Fuel and oil tanks on an underground loader must be cleaned out by hand. Each has an opening of 640 × 200 mm, corners rounded at 40, in an 8 mm steel wall. Design the seat on the wall that a flat cover and a 3 mm rubber gasket are tightened against; both will be cut to match your part.

On the fuel tank it lies on top, in a space 760 × 340 mm. On the oil tank it stands upright on the side, on a flat 304 mm wide and 830 mm high, below the oil level. The head of oil is about 1 m.

Nothing may leak past the fastenings, and no fastening may open into the tank. The cover comes off with hand tools underground. Quantity: 240 a year.

An 8 mm wall is too thin for threads that are used again and again, and holes through it would leak. So the seat is a separate frame of 20 mm S355, laser-cut and seal-welded to the wall inside and out. The wall then closes the back of every thread.

The opening matches the tank's. A rim of 40 mm all round makes the frame 720 × 280 mm, which fits both places, and leaves an M10 hole in the middle of the rim with about 15 mm of metal on each side.

Oil pressure is no issue: 1 m of head on the opening is about 1 kN. Bolt spacing is set by the gasket, which must be squeezed evenly under a flat cover. Eighteen M10 threads stand 97 mm apart along the sides and 120 mm apart across the ends.

The model, in FreeCAD:

```python
"""Tank flange. It is seal-welded inside and out, so the tank's wall shuts its threads."""

import FreeCAD as App
import Part
from FreeCAD import Vector

TANK_COVER = (720, 280)
TANK_RIM = 40
TANK_FLANGE_T = 20


def window(x0, x1, y0, y1, r, grow=0):
    box = Part.makeBox(x1 - x0 + 2 * grow, y1 - y0 + 2 * grow, TANK_FLANGE_T, Vector(x0 - grow, y0 - grow, 0))
    return box.makeFillet(r, [e for e in box.Edges if e.BoundBox.ZLength > TANK_FLANGE_T / 2])


def discs(d, points):
    return [Part.makeCylinder(d / 2, TANK_FLANGE_T, Vector(x, y, 0)) for x, y in points]


TANK_BOLTS = [(k * (TANK_COVER[0] - TANK_RIM) / 7, s * (TANK_COVER[1] - TANK_RIM) / 2) for k in (-3.5, -2.5, -1.5, -0.5, 0.5, 1.5, 2.5, 3.5) for s in (-1, 1)] + [
    ((TANK_RIM - TANK_COVER[0]) / 2, 0), ((TANK_COVER[0] - TANK_RIM) / 2, 0)]


def tank_cover_outline():
    return window(-TANK_COVER[0] / 2, TANK_COVER[0] / 2, -TANK_COVER[1] / 2, TANK_COVER[1] / 2, 25)


def tank_opening():
    return window(-TANK_COVER[0] / 2, TANK_COVER[0] / 2, -TANK_COVER[1] / 2, TANK_COVER[1] / 2, 40, -TANK_RIM)


result = tank_cover_outline().cut([tank_opening()] + discs(10, TANK_BOLTS))
Part.show(result)
```
